Design the fixed shaft on which one ground roller of a tracked undercarriage turns. All positions are from the roller's middle, and both ends are alike. Two ball bearings 40 × 80 × 18 sit with their inner faces at 46 mm. A seal collar, 36 mm bore and 10 mm wide, is pressed on with its inner face at 91 mm; that position sets the face seal's gap. The frame's two walls, 8 mm thick, are 204 mm apart inside, and an M16 × 40 bolt with a 3 mm washer comes through each. The shaft goes in from below between painted walls. On a kerb the roller carries 14.7 kN. The roller is filled with oil and runs in mud. We make 1,600 shafts a year.

C45 turned from bar is enough. Half the kerb load, 7.35 kN, acts about 47 mm from the wall, and on 40 mm diameter that gives 55 MPa. The shaft does not turn and carries no rolling contact, so I leave it unhardened and blacken it against rust.

The middle is 48 mm in diameter and 92 mm long, and its two shoulders place the bearings. The 40 mm journals run on to 91 mm from the middle, where a step to 36.06 mm stops the seal collar and gives it a press fit. That step sets the seal gap without shims.

Overall length is 203.4 mm. The 0.6 mm of play lets the shaft slip between the walls, and the bolts then draw the walls up to it. The collars end 0.7 mm short of the shaft's ends, so the clamping force goes through the shaft alone. The M16 threads are blind, so no oil can leave along them, and 33 mm deep for the bolt's 29 mm.

The part in CadQuery (millimetres):

```python
"""Roller shaft."""

import math
import cadquery as cq

LEAD = 1  # lead-in chamfer
FRAME_W = 220
FRAME_T = 8
ROLLER_BOLT_DEPTH = 33
ROLLER_PLAY = 0.3  # a side, to go in between the welded and painted skirts; the bolts draw them up to the shaft
ROLLER_BEARING = dict(d=40, D=80, B=18, inner=46, collar=48, groove=83.5, ring=2.5)  # 6208, which also takes the flanges' thrust in a turn
RING_LAND = 7
PRESS, BEARING_PRESS = 0.04, 0.02
COLLAR_BORE = 36
SEAL_SEAT_DEPTH = 9
SEAL_SEAT_GAP = 2
INSIDE_W = FRAME_W - 2 * FRAME_T
ROLLER_SHAFT_END = INSIDE_W / 2 - ROLLER_PLAY
COARSE = {4: 0.7, 5: 0.8, 6: 1, 8: 1.25, 10: 1.5, 12: 1.75, 16: 2, 20: 2.5, 24: 3}


def drilled(d, depth, tap=None, tap_depth=0, point=140):
    """A blind hole down from z = 0 with the drill's point; a thread stands at its major diameter."""
    mouth = [(tap / 2, 0), (tap / 2, -tap_depth), (d / 2, -tap_depth)] if tap else [(d / 2, 0)]
    tip = -depth - d / 2 / math.tan(math.radians(point / 2))
    return (
        cq.Workplane("XZ")
        .polyline([(0, 0), *mouth, (d / 2, -depth), (0, tip)])
        .close()
        .revolve(360, (0, 0, 0), (0, 1, 0))
    )


def tapped(m, depth):
    return drilled(m - COARSE[m], depth + 3 * COARSE[m], m, depth)


def journal(b):
    """The diameter of a bearing's seat. This shaft's ball bearings stand on js5, drawn at the plain 40 mm; only a separable cylindrical roller bearing would get the larger m6 seat."""
    return b["d"] + (BEARING_PRESS if b.get("separable") else 0)


def ring_z(b):
    return b["inner"] + b["B"]


def hub_end(b):
    """The end of a wheel's hub, beyond the snap ring's land and the face seal's seat."""
    return ring_z(b) + RING_LAND + SEAL_SEAT_DEPTH


def collar_z(b):
    """The shoulder that an end collar is pressed up to: it sets the face seal's height."""
    return hub_end(b) + SEAL_SEAT_GAP + SEAL_SEAT_DEPTH


COLLAR_SEAT_D = COLLAR_BORE + 1.5 * PRESS


def turned(d, end, lead):
    """A length of shaft from -end to end, chamfered at both ends."""
    return cq.Workplane("XY").cylinder(2 * end, d / 2).faces("|Z").edges().chamfer(lead)


bolt_hole = tapped(16, ROLLER_BOLT_DEPTH).translate((0, 0, ROLLER_SHAFT_END))

shaft = (
    turned(COLLAR_SEAT_D, ROLLER_SHAFT_END, LEAD)
    .union(turned(journal(ROLLER_BEARING), collar_z(ROLLER_BEARING), LEAD / 2))
    .union(turned(ROLLER_BEARING["collar"], ROLLER_BEARING["inner"], LEAD / 2))
    .cut(bolt_hole)
    .cut(bolt_hole.mirror("XY"))
)

result = shaft
```
